In a servo gearbox, a pinion turns on a fixed, hardened pin of 2.5 mm and drives the output wheel: 32 teeth, module 0.5, 25° pressure angle, shift −0.3, axis 10.75 mm away. With the pinion's lower end as height 0, the output wheel fills heights 0 to 4.9 mm, and a larger wheel of 2.7 mm thickness, which brings in the torque, must be fixed on the pinion from 5.15 to 7.85 mm. Another gear's end face lies below and a bronze thrust face at 8 mm above. The yearly need is 10,000. At stall it receives up to 1.75 N m, its teeth push with 575 N and the pin carries about 840 N, in grease, at up to 240 rpm; bores under 3 mm can't be honed.

Centre distance and module leave 11 teeth. A shift of +0.3 thickens their roots and matches the wheel's −0.3. At full height the tips would be only about 0.11 mm wide, so I take 0.1 of a module off them, which leaves 0.20 mm.

The larger wheel can't be cut in one with the pinion, since a hob would run into it. Instead the pinion's teeth go on to the upper end, ground down from 6.7 to 6 mm across from height 5.15 mm. The wheel slides over them against the step that this leaves, retaining compound keeps it there, and the teeth carry the torque: about 650 N on 17 mm² is 38 MPa.

Material is 16MnCr5, carburised. The bore is 2.51 mm, reamed before hardening and gauged after it, since the quench can take up the 0.01 mm of play on the pin, and leaves 1 mm of steel under the tooth roots. The overall length of 7.85 mm leaves 0.15 mm of end float. Both ends have a lead-in for assembly.

The part in CadQuery (millimetres):

```python
"""Third pinion, about its own axis. z is the height in the servo's case: the pinion's lower end, height 0 in the brief, is at z = 24.55."""

import math
import cadquery as cq

LEAD_IN = 0.3
MODULE, THINNING, TIP_CUT = 0.5, 0.01, 0.1  # tip cut: of a module, off a pinion's teeth, which would run to a point
PRESSURE_ANGLE, ROOT_FILLET = 25, 0.3  # the fillet is the hob's corner, of a module
TEETH, SHIFT = 11, 0.3
BOTTOM, TOP = 24.55, 32.4
THIRD_WHEEL_BOTTOM = 29.7
THIRD_STUB_D = 6
CENTRE_PIN_D = 2.5
THIRD_PLAY = 0.01
EDGE = 0.15  # on the ends of pins and bores

tip_d = MODULE * (TEETH + 2 + 2 * SHIFT - 2 * TIP_CUT)
root_d = MODULE * (TEETH - 2.5 + 2 * SHIFT)


def polar(r, degrees):
    return r * math.cos(math.radians(degrees)), r * math.sin(math.radians(degrees))


def tooth_points():
    """Radius and half angle of a tooth: at the foot, middle and top of its root fillet, and at five places up its involute."""
    pitch_r, alpha, rho = MODULE * TEETH / 2, math.radians(PRESSURE_ANGLE), ROOT_FILLET * MODULE
    base_r, root_r, tip_r = pitch_r * math.cos(alpha), root_d / 2, tip_d / 2
    thick = MODULE * (math.pi / 2 + 2 * SHIFT * math.tan(alpha)) - THINNING

    def half_angle(r):
        roll = math.acos(min(base_r / r, 1))
        return math.degrees(thick / 2 / pitch_r + math.tan(alpha) - alpha - math.tan(roll) + roll)

    # below the base circle the flank is radial
    centre_r = root_r + rho
    blend_r, foot = math.sqrt(centre_r**2 - rho**2), half_angle(base_r) + math.degrees(math.asin(rho / centre_r))
    centre, low, high = (cq.Vector(*polar(r, a)) for r, a in ((centre_r, foot), (root_r, foot), (blend_r, half_angle(blend_r))))
    middle = centre + (low + high - centre * 2).normalized() * rho
    radii = [blend_r] + [base_r + (tip_r - base_r) * (k / 4) ** 1.5 for k in range(5)]
    return [(root_r, foot), (middle.Length, math.degrees(math.atan2(middle.y, middle.x))), *[(r, half_angle(r)) for r in radii]]


def gear_outline():
    """Involute teeth with round roots, the first one centred on +x."""
    tooth, pitch = tooth_points(), 360 / TEETH
    (root_r, foot), tip_r = tooth[0], tooth[-1][0]
    plan = cq.Workplane("XY", origin=(0, 0, BOTTOM)).moveTo(*polar(root_r, foot - pitch))
    for turn in (k * pitch for k in range(TEETH)):
        up, down = [[polar(r, turn + side * a) for r, a in tooth] for side in (-1, 1)]
        plan = (
            plan.lineTo(*up[0])
            .threePointArc(up[1], up[2])
            .lineTo(*up[3])
            .threePointArc(up[5], up[7])
            .threePointArc(polar(tip_r, turn), down[7])
            .threePointArc(down[5], down[3])
            .lineTo(*down[2])
            .threePointArc(down[1], down[0])
        )
    return plan.close()


bore = CENTRE_PIN_D + THIRD_PLAY
stub_d = THIRD_STUB_D
stub_end = TOP
shoulder = THIRD_WHEEL_BOTTOM
tip, outside = tip_d / 2, tip_d

stub_cut = (
    cq.Workplane("XZ")
    .polyline([(stub_d / 2 - LEAD_IN, stub_end), (stub_d / 2, stub_end - LEAD_IN), (stub_d / 2, shoulder), (outside, shoulder), (outside, stub_end)])
    .close()
    .revolve(360, (0, 0), (0, 1))
)
lead_cut = (
    cq.Workplane("XZ")
    .polyline([(tip - LEAD_IN, BOTTOM), (tip + LEAD_IN, BOTTOM + 2 * LEAD_IN), (tip + LEAD_IN, BOTTOM)])
    .close()
    .revolve(360, (0, 0), (0, 1))
)
bore_cut = cq.Workplane("XY", origin=(0, 0, BOTTOM)).circle(bore / 2).extrude(TOP - BOTTOM)

result = (
    gear_outline()
    .extrude(TOP - BOTTOM)
    .cut(stub_cut)
    .cut(lead_cut)
    .cut(bore_cut)
    .edges("%CIRCLE")
    .filter(lambda e: abs(2 * e.radius() - bore) < 1e-4)
    .chamfer(EDGE)
)
```
